- One stands at each end of a small robot's chassis, holding deck and bottom plate 24 mm apart and tied together.
- Datum: the plate's middle, y across, z up.
- Deck and bottom plate are 3 mm thick. Each has slots 3.1 mm wide at y = ±19 (10.2 long) and ±35 (5.2 long), and 3.2 mm holes at y = ±28 for M3 × 10 screws.
- The front plate also carries an ultrasonic sensor: two cans of 16 mm diameter, at y = ±13, z = -1, glued in.
- At the front end, side plates stand with their inner faces at y = ±42.5. On each, an axle's screw head and washer stand 2.5 mm proud, level with the plate's middle and right beside its end; a spanner reaches the head from the front.
- Load: when the robot is lifted by its deck, the pair holds up the bottom plate and front wheels, under 1 N.
- Indoors, dry; taken apart for repairs.
- 2,000 a year.

Screws have to pull on the edge of a thin upright, where a thread in the plywood's plies would split them. Each screw therefore enters a T-slot: a 3.2 mm channel 8 mm deep, with a cross pocket for an M3 nut. The pocket is 5.4 mm wide for a 5.5 mm nut, so the nut presses in and stays put during assembly. The screw reaches 7 mm into the channel.

The plate is laser-cut from 3 mm plywood, 78 mm long, which at the front leaves 3.5 mm to each side plate and 1 mm to the screw head on it. Four tabs on each long edge locate it, with 0.8 mm corners cut off as a lead-in.

The sensor holes are 16.2 mm, for a glued seat. They leave 2.9 mm of wood below and 5.3 mm to the nut pockets. The rear plate has the same holes and leaves them empty, so one cut shape serves both ends.

CAD program (FreeCAD, mm):

```python
"""End plate, drawn flat: x is the brief's y, y is its z, and the thickness runs from z = 0 to 3."""

import FreeCAD as App
import Part
from FreeCAD import Vector

T = 3  # sanded laser plywood, bought to 2.85-3.05
CLEAR = 3.2
GLUE_PLAY = 0.2  # in a bonded seat
TAB_LEAD = 0.8
NUT_AF = 5.5
NUT_H = 2.4
NUT_AT, NUT_POCKET, T_SLOT_DEPTH = 3, (NUT_AF - 0.1, NUT_H + 0.2), 8  # T-slot, from the edge; the nut is pressed in by its flats and stays
WALL_H = 24
END_HALF = 39
END_SCREW_Y = 28
END_TABS = [(-35, 5), (-19, 10), (19, 10), (35, 5)]  # place, length
SONAR_CAN = (16, 12)
SONAR_Y = 13
SONAR_DROP = 1


def panel(xs, ys):
    return Part.makeBox(xs[1] - xs[0], ys[1] - ys[0], T, Vector(xs[0], ys[0], 0))


def holes(points, d):
    return [Part.makeCylinder(d / 2, T, Vector(x, y, 0)) for x, y in points]


def tab_row(tabs, at):
    """Tabs that point away from the origin."""
    side = 1 if at > 0 else -1
    root = at - side * T / 2
    tip = at + side * T / 2
    shoulder = tip - side * TAB_LEAD
    solids = []
    for place, length in tabs:
        x0, x1 = place - length / 2, place + length / 2
        outline = Part.makePolygon([
            Vector(x0, root, 0),
            Vector(x1, root, 0),
            Vector(x1, shoulder, 0),
            Vector(x1 - TAB_LEAD, tip, 0),
            Vector(x0 + TAB_LEAD, tip, 0),
            Vector(x0, shoulder, 0),
            Vector(x0, root, 0),
        ])
        solids.append(Part.Face(outline).extrude(Vector(0, 0, T)))
    return solids


def t_slot(x, y, inward):
    """Channel and pocket for an M3 screw and its ISO 4032 nut, from a point on an edge."""
    channel = Part.makeBox(T_SLOT_DEPTH, CLEAR, T, Vector(0, -CLEAR / 2, 0))
    pocket = Part.makeBox(NUT_POCKET[1], NUT_POCKET[0], T, Vector(NUT_AT, -NUT_POCKET[0] / 2, 0))
    slot = channel.fuse(pocket).removeSplitter()
    slot.Placement = App.Placement(Vector(x, y, 0), App.Rotation(Vector(0, 0, 1), inward))
    return slot


def wall(xs, tabs):
    solids = []
    for side in (-1, 1):
        solids += tab_row(tabs, side * (WALL_H + T) / 2)
    return panel(xs, (-WALL_H / 2, WALL_H / 2)).multiFuse(solids).removeSplitter()


plate = wall((-END_HALF, END_HALF), END_TABS)
for x in (-END_SCREW_Y, END_SCREW_Y):
    for side in (-1, 1):
        plate = plate.cut(t_slot(x, side * WALL_H / 2, -90 * side))
for hole in holes([(-SONAR_Y, -SONAR_DROP), (SONAR_Y, -SONAR_DROP)], SONAR_CAN[0] + GLUE_PLAY):  # for the HC-SR04's cans
    plate = plate.cut(hole)

result = plate.removeSplitter()
Part.show(result)
```
